Two of these, side by side, form the upper arm of a rover's manipulator and carry its elbow.

Measured from the shoulder axis:
- Flat plates clamp it from both sides, their faces 40 mm apart, with M8 bolts at 160 and 220 mm. Full bolt tension must not crush it.
- The elbow fitting's shoulder stands at 575 mm. Its tongue enters the end by 52 mm, is milled to suit, and is held by M6 screws from both sides at 535 and 563 mm.
- The shoulder drive gives 300 N m at peak. The pair shares it, but either one should survive it alone.
- The bending is in the plane of the clamped faces.
- Cables are tied along its rear face.
- Sun, sand and showers.

The rover needs two a year. Every gram here loads the shoulder.

Square tube gives flat faces to clamp and a plain socket for the elbow fitting. I saw 440 mm of 40 x 40 x 2 mm 6061-T6, from 135 mm to the fitting's shoulder at 575.

All the holes go through the two clamped side walls on their centre line, where bending stress is nil, so they cost almost nothing. About 3,630 mm³ of section modulus remains, and 300 N m on one tube alone gives 83 MPa.

An M8 bolt would pull 2 mm walls together. At both bolts I therefore open the inner wall to 16 mm and leave 8.2 mm in the outer one. A loose sleeve then passes through the inner wall and stands on the inside of the outer, and the bolt clamps solid metal. At the elbow, the tongue backs the walls, so plain 6.6 mm holes are enough.

CAD program (OpenSCAD, mm):

```openscad
// Upper tube.

$fn = 96;

CLEAR_6 = 6.6;  // ISO 273
UPPER_L = 600;
TUBE = 40;
TUBE_WALL = 2;
UPPER_START = 135;
ARM_BOLTS = [160, 220];
CRUSH_D = 16;
FITTING_R = 25;
FITTING_SCREWS = [37, 65];
eps = 0.01;

// Drills into the +X face at each height.
module drill(heights, d, depth) {
    for (z = heights)
        translate([TUBE / 2 + eps, 0, z])
            rotate([0, -90, 0])
                cylinder(d = d, h = depth + 2 * eps);
}

module square_tube(start, end) {
    translate([0, 0, start])
        linear_extrude(end - start)
            difference() {
                offset(r = 1) offset(delta = -1) square(TUBE, center = true);
                square(TUBE - 2 * TUBE_WALL, center = true);
            }
}

UPPER_SCREWS = [for (s = FITTING_SCREWS) UPPER_L - s];

difference() {
    square_tube(UPPER_START, UPPER_L - FITTING_R);
    drill(ARM_BOLTS, 8.2, TUBE);
    drill(ARM_BOLTS, CRUSH_D, TUBE_WALL);
    drill(UPPER_SCREWS, CLEAR_6, TUBE);
}
```
